The rear wall of a sprayer's air outlet also carries the fan's plastic duct ring and guard, about 35 kg that hang some 300 mm behind it. With the fan's axis as datum, the wall stands on a steel foot plate 550 mm below and 940 mm wide, and six radial sheets meet its front face at 30°, 90° and so on, out to radius 535. Guard hoops in the outlet reach radius 555. The ring has six M8 threads at radius 525, the first at 0°, and a 4 mm screen is clamped in front of it. The rotor's duct is 910 mm across. Build 25 a year, for wet and dusty work.

Foot plate and radial sheets hold this wall at many places, so a flat 4 mm S235 plate is stiff enough: in a 2.5 g bump the ring pulls with 35 x 9.81 x 2.5 x 0.3 = 258 N·m, spread over a 1,050 mm bolt circle. It is cut by laser in one piece.

The bore is 910 mm, the duct's own size, so no edge stands in the air. Outside, the plate has a radius of 565 mm, 10 mm beyond the hoops. Its sides drop straight from the axis to the foot, which gives a long weld there, and the lower corners are rounded by 80 mm.

Six 9 mm holes take the ring's screws. They lie midway between the radial sheets, where a spanner gets in from the outlet.

CAD program (FreeCAD, mm):

```python
"""Ring flange. The origin lies on the fan's axis in the plate's front face; y points down to the foot plate, and z back to the duct ring."""

import math
import FreeCAD as App
import Part
from FreeCAD import Vector

CLEAR = {3: 3.2, 6: 6.6, 8: 9, 10: 11, 12: 13.5, 16: 17.5, 20: 20.5}
RAIL_H = 160
RAIL_Z = 700
RAIL_TOP = RAIL_Z + RAIL_H / 2
FAN_Z = 1360
ROTOR_R = 450
TIP_GAP = 5
DEFLECTOR_R = 565
RING_FLANGE_T = 4
RING_BOLT_R = 525
AIR_LUG_T = 20
FOOT_T = 10
FOOT_TOP = RAIL_TOP + AIR_LUG_T + FOOT_T


def sin(degrees):
    return math.sin(math.radians(degrees))


def cos(degrees):
    return math.cos(math.radians(degrees))


def circle_of(diameter, count, start=0):
    return [(diameter / 2 * cos(start + 360 * k / count), diameter / 2 * sin(start + 360 * k / count)) for k in range(count)]


def holes(points, d):
    return [Part.makeCylinder(d / 2, RING_FLANGE_T + 2, Vector(x, y, -1)) for x, y in points]


DUCT_R = ROTOR_R + TIP_GAP
AIR_FLOOR = FAN_Z - FOOT_TOP


def standing_disc(r):
    """A disc whose sides drop straight to the foot plate; r rounds their lower corners."""
    x, y = DEFLECTOR_R - r, AIR_FLOOR - r
    right, left = Vector(DEFLECTOR_R, 0, 0), Vector(-DEFLECTOR_R, 0, 0)
    left_side, left_foot = Vector(-DEFLECTOR_R, y, 0), Vector(-x, AIR_FLOOR, 0)
    right_foot, right_side = Vector(x, AIR_FLOOR, 0), Vector(DEFLECTOR_R, y, 0)
    edges = [
        Part.Arc(right, Vector(0, -DEFLECTOR_R, 0), left).toShape(),
        Part.LineSegment(left, left_side).toShape(),
        Part.Arc(left_side, Vector(-x - r * cos(45), y + r * sin(45), 0), left_foot).toShape(),
        Part.LineSegment(left_foot, right_foot).toShape(),
        Part.Arc(right_foot, Vector(x + r * cos(45), y + r * sin(45), 0), right_side).toShape(),
        Part.LineSegment(right_side, right).toShape(),
    ]
    return Part.Face(Part.Wire(edges))


flange = standing_disc(80).extrude(Vector(0, 0, RING_FLANGE_T))
flange = flange.cut(holes([(0, 0)], 2 * DUCT_R) + holes(circle_of(2 * RING_BOLT_R, 6), CLEAR[8]))

result = flange
Part.show(result)
```
